Two of these jaws, 2,000 a year, grip the pull studs of a clamping plate. Datum: middle of the lower edge nearest the drive screw, x outward, y along the screw, jaw open. Stud axes stand at x = 20.5, y = ±26, in 16 mm bores; each groove's lower 45° flank is 12 mm across at z = 7.5. Wedges push at both ends on 35° ramps starting at x = 2, y = ±26.5. Their 3 mm dowels at x = 5.5, y = ±25.2 reach down to z = 11.3 and must pull the jaw back. Windows to the studs are 15 mm wide and 11.2 mm high, with a central track 11 mm wide and 14.1 mm high. The stroke is 3.15 mm; without studs a wall at x = 12 ends it, under 11.9 kN from each ramp. Each stud can load its grip with 15 kN upward and 15 kN inward. Grease inside, chips and coolant outside.

Sliding, gripping and hard stops call for tool steel S7, milled from flat bar, hardened, and ground on guides, ramps and lower lip cones.

The jaw is a bar with two fingers, each 14.8 mm wide to fill its window and keep chips out. A pad 10.8 mm wide rises to 14 mm and passes the stud's upward pull to the roof of the track. The lips are double cones, 14 mm across at the land; the lower one pulls the stud down. Both cones are open to a chamfer mill from above and below.

The bar is 8.85 mm thick, which is what the wall and the stroke leave. It bends there when the jaw shuts without studs, so the round reliefs at the finger roots sit on the diagonal and take only 0.8 mm from it. Slots 3.5 mm wide in the pads follow the ramps and take the dowels. A shallow channel across the bar lets grease through.

The model, in OpenSCAD:

```openscad
// Jaw.

$fn = 96;

PLAY = 0.1;  // a side, on greased guides
HEIGHT = 25;
GRID = 52;
STUD_D = 16;
PITCH = 1.5;
TURNS = 3;
FLOAT = 0.6;
WEDGE_W = 27.6;
RAMP_ANGLE = 35;
NOSE_X = 7.5;  // where a ramp begins
NOSE_Y = 26.5;
PIN_D = 3;
PIN_AHEAD = 1.3;
FLANGE_R = 2.8;
SLOPE = tan(RAMP_ANGLE);
TRAVEL = TURNS * PITCH;
STROKE = TRAVEL * SLOPE;
PIN_X = WEDGE_W / 2 - FLANGE_R;
JAW_X = 5.5;
JAW_Z = 4;
JAW_W = 13;
JAW_H = 14;
BAR_H = 11;
POCKET_W = 35;
WINDOW_W = 15;
TRACK_W = 11;  // a pad on each finger bears in its track
ROOT_R = 0.5;
NOTCH_R = 2.2;  // corner reliefs, pin slots and grease channel
SLOT_W = 3.5;
SLOT_L = 11;
CHANNEL_W = 6;
CHANNEL_DEPTH = 1;
NOTCH_OFFSET = 1.4;  // a relief's centre from bar and finger: the bar stays thick where it bears on its end stop
FLANK_D = 12;
FLANK_DEPTH = 13.5;
GRIP_STROKE = 2.2;
LIP_D = 14;  // open lips clear the bores by LIP_GAP
LIP_LAND = 1.2;
LIP_FLANK = 2.5;
LIP_GAP = 0.6;
FINGER_W = WINDOW_W - 2 * PLAY;
PAD_W = TRACK_W - 2 * PLAY;
BAR_W = POCKET_W / 2 - STROKE - JAW_X;
LIP_X = (GRID - STUD_D + LIP_D) / 2 - LIP_GAP - JAW_X;
LIP_Z = HEIGHT - FLANK_DEPTH - (STUD_D - FLANK_D) / 2 - LIP_GAP + GRIP_STROKE - JAW_Z - PLAY;  // under load the jaw rises to the roof

ramp_y = NOSE_Y - (NOSE_X - JAW_X) / SLOPE;
inner = (GRID - FINGER_W) / 2;
end = (GRID + FINGER_W) / 2;
eps = 0.01;

module both_sides() {
    for (side = [0, 1])
        mirror([0, side, 0]) children();
}

module bar() {
    length = 2 * (inner + 2 * ROOT_R);  // runs into the fingers, past their chamfers
    translate([0, -length / 2, 0])
        hull() {
            cube([BAR_W, length, BAR_H - ROOT_R]);
            cube([BAR_W - ROOT_R, length, BAR_H]);
        }
}

module finger() {
    translate([0, inner, 0])
        hull() {
            cube([JAW_W, FINGER_W, BAR_H - ROOT_R]);
            translate([0, ROOT_R, 0])
                cube([JAW_W - ROOT_R, FINGER_W - 2 * ROOT_R, BAR_H]);
        }
}

module pad() {
    translate([0, (GRID - PAD_W) / 2, 0])
        hull() {
            cube([JAW_W, PAD_W, JAW_H - ROOT_R]);
            translate([0, ROOT_R, 0])
                cube([JAW_W, PAD_W - 2 * ROOT_R, JAW_H]);
        }
}

module ramp() {
    translate([0, 0, -eps])
        linear_extrude(JAW_H + 2 * eps)
            polygon([
                [-eps, ramp_y - eps / SLOPE],
                [(end + eps - ramp_y) * SLOPE, end + eps],
                [-eps, end + eps]
            ]);
}

module notch() {
    translate([BAR_W + NOTCH_OFFSET, inner - NOTCH_OFFSET, 0]) {
        translate([0, 0, -eps])
            cylinder(r = NOTCH_R, h = BAR_H + 2 * eps);
        translate([0, 0, BAR_H - ROOT_R])
            cylinder(r1 = NOTCH_R, r2 = NOTCH_R + ROOT_R + eps, h = ROOT_R + eps);
    }
}

// Parallel to the ramps and open toward the jaw's middle; the pin lies close to the flank that it pulls on
module pin_slot() {
    translate([PIN_X - JAW_X, NOSE_Y - PIN_AHEAD, BAR_H])
        rotate([0, 0, -RAMP_ANGLE])
            translate([(SLOT_W - PIN_D) / 2 - PLAY, FLOAT + (SLOT_W - SLOT_L) / 2, 0])
                linear_extrude(JAW_H - BAR_H + eps)
                    hull()
                        for (y = [-1, 1])
                            translate([0, y * (SLOT_L - SLOT_W) / 2])
                                circle(d = SLOT_W);
}

// The lower cone of each lip pulls its stud down
module lip() {
    r = LIP_D / 2;
    translate([LIP_X, GRID / 2, 0])
        rotate_extrude()
            polygon([
                [0, -eps],
                [r + LIP_FLANK, -eps],
                [r + LIP_FLANK, LIP_Z - LIP_FLANK],
                [r, LIP_Z],
                [r, LIP_Z + LIP_LAND],
                [r + LIP_FLANK, LIP_Z + LIP_LAND + LIP_FLANK],
                [r + LIP_FLANK, JAW_H + eps],
                [0, JAW_H + eps]
            ]);
}

// Origin in the middle of the lower edge toward the spindle
difference() {
    union() {
        bar();
        both_sides() {
            finger();
            pad();
        }
    }
    both_sides() {
        ramp();
        notch();
        pin_slot();
        lip();
    }
    translate([-eps, -CHANNEL_W / 2, BAR_H - CHANNEL_DEPTH])
        cube([JAW_W + 2 * eps, CHANNEL_W, CHANNEL_DEPTH + eps]);
}
```
